On both sides of a demolition machine's hood is an opening, on one side to the valves and on the other to the box with their driver board, and we need one door that serves either side; that makes 60 a year.

Coordinates are x rearward and z up, from one datum. The opening's corners are (110, 790), (470, 775), (563, 888), (563, 968) and (215, 935), rounded by 30, 40, 40, 25 and 40 mm in that order. The hood's flat side has its main corners at (-42, 718), (125, 718), (135, 694), (490, 694), (636, 866), (636, 1055), (173, 1001) and (-42, 793). Screw heads stand on it at (160, 718) and (381, 718), up to z = 726.

Two hooks, 30 wide, will be welded to the door's inner face at x = 190 and 390, just above the sill. They wedge behind the sill as the door slides down 18 mm. M6 nuts sit in the hood at (277, 962) and (488, 987).

Dust, spray and small rubble hit it. One person lifts it off.

A door that is perfectly flat fits both sides of the machine when it is turned over, so one cutting file makes all 60.

It lies on the outside of the hood and overlaps the opening by 32 to 44 mm all round. That sheds spray and small rubble without a frame or a gasket, and leaves metal round the two 6.6 mm holes for the upper screws. The lower edge stays about 20 mm above the hood's own screw heads. Corners are rounded by 40 to 60 mm, since people carry the door by its edges.

S355 sheet of 1.9 mm is laser cut. The door weighs about 1.6 kg, light enough for one hand, and the steel takes the hooks' welds. Hooks below and screws above hold it at four places, so the sheet needs no stiffening bends. It is painted after the hooks are on.

The part in FreeCAD (millimetres):

```python
"""Hood door, drawn lying flat: x is the brief's x, and y is its z."""

import math

import FreeCAD as App
import Part
from FreeCAD import Vector

T2 = 1.9
CLEAR = {3: 3.2, 4: 4.5, 5: 5.5, 6: 6.6, 8: 9, 10: 11, 12: 13.5, 16: 17.5, 20: 22}
DOOR_SCREWS = [(277, 962), (488, 987)]


def outline(corners):
    """A face through corners (x, y, radius), rounded."""
    points = [Vector(x, y, 0) for x, y, radius in corners]
    arcs = []
    for i, (x, y, radius) in enumerate(corners):
        corner = points[i]
        back = (points[i - 1] - corner).normalize()
        ahead = (points[(i + 1) % len(points)] - corner).normalize()
        half = back.getAngle(ahead) / 2
        setback = radius / math.tan(half)
        middle = (back + ahead).normalize() * (radius / math.sin(half) - radius)
        arcs.append(Part.Arc(corner + back * setback, corner + middle, corner + ahead * setback))

    edges = []
    for i, arc in enumerate(arcs):
        edges.append(Part.LineSegment(arcs[i - 1].EndPoint, arc.StartPoint).toShape())
        edges.append(arc.toShape())
    return Part.Face(Part.Wire(edges))


def holes(piece, d, spots):
    for x, y in spots:
        piece = piece.cut(Part.makeCylinder(d / 2, T2 + 2, Vector(x, y, -1)))
    return piece


piece = outline([(45, 760, 50), (485, 742, 60), (598, 875, 60), (598, 1016, 40), (190, 972, 60)]).extrude(Vector(0, 0, T2))
piece = holes(piece, CLEAR[6], DOOR_SCREWS)

result = piece
Part.show(result)
```
